Operators charge, select and stop a vehicle from a recessed panel in its rear wall. You design the part that carries the devices.

Datum: the recess's centre. The recess is 430 × 220 mm, and its seat lies 45 mm behind the wall's face. The seat is a frame round an opening of 386 × 176 mm, with M4 nuts at ±203 across and ±98 up.

Six devices, all for standard 22 mm panel holes, each with a 27 mm nut behind:
- emergency stop, head 40 mm across, 30 high
- charging inlet, 230 V, 62 × 76 mm, 35 high
- two selectors, a toggle and a push button, bezels 30 mm across

Nothing may stick out past the wall. Gloved hands, grit, and plugs pulled at an angle. Yearly need: 12.

A flat plate is enough, because the recess already gives depth. I laser-cut it from 2 mm stainless 304 and paint it. Device nuts and plugs scrape paint off around the holes, and bare mild steel would rust there.

At 424 × 214 mm it drops into the recess with 3 mm all round. Four 4.5 mm holes meet the nuts. With its front 43 mm behind the wall, the 35 mm inlet still ends 8 mm inside.

The six 22.5 mm holes stand in two rows, 100 mm apart, in columns at −157, −79 and 0; the inlet's sits 6 mm lower than its row. The stop button takes the lower outer corner, with 43 mm between its head and the toggle's bezel, so a glove can strike it alone. The inlet sits at the top of the centre column, 41 mm clear of the push button below. All the nuts fall within the seat's opening.

The inlet brings 230 V to the plate, and with paint under the screws' heads its contact with the chassis is not sure, so a loose core could make it live. An M6 stainless earth stud, 16 mm long, is therefore welded to its back, 100 mm to the right of the centre and clear of the devices. I mask the stud and a circle of 20 mm round it before painting, so that the lead's lug lies on bare metal. Of the wiring's designer I ask a 2.5 mm² lead from there to the chassis's earth.

The part in FreeCAD (millimetres):

```python
"""Left panel."""

import FreeCAD as App
import Part
from FreeCAD import Vector


def grid(xs, ys):
    return [(x, y) for x in xs for y in ys]


def pair(size):
    return (-size, size)


CLEAR = {3: 3.4, 4: 4.5, 5: 5.5, 6: 6.6, 8: 9, 10: 11, 12: 13.5, 16: 17.5}
BUTTON_HOLE = 22.5  # IEC 60947-5-1 panel hole
PANEL_W = 430
PANEL_H = 220
PANEL_SCREWS = grid(pair(203), pair(98))
EARTH_STUD, EARTH_TIP = (100, 0), 16  # M6, welded to the back and kept free of paint
LEFT_PANEL = [("Amber selector", -157, 48), ("Selector", -79, 48), ("Socket", 0, 42), ("Stop button", -157, -52), ("Toggle switch", -79, -52), ("Green button", 0, -52)]


def block(w, h, z0, z1, r):
    box = Part.makeBox(w, h, z1 - z0, Vector(-w / 2, -h / 2, z0))
    corners = [e for e in box.Edges if e.BoundBox.ZLength > (z1 - z0) / 2]
    return box.makeFillet(r, corners)


def rounds(d, z0, z1, spots):
    return [Part.makeCylinder(d / 2, z1 - z0, Vector(x, y, z0)) for x, y in spots]


def make_panel():
    panel = block(PANEL_W - 6, PANEL_H - 6, 0, 2, r=3)
    panel = panel.cut(rounds(BUTTON_HOLE, 0, 2, [spot[1:] for spot in LEFT_PANEL]))
    panel = panel.cut(rounds(CLEAR[4], 0, 2, PANEL_SCREWS))
    # only the left panel carries 230 V
    panel = panel.fuse(rounds(6, -EARTH_TIP, 0, [EARTH_STUD]))
    return panel.removeSplitter()


result = make_panel()
Part.show(result)
```
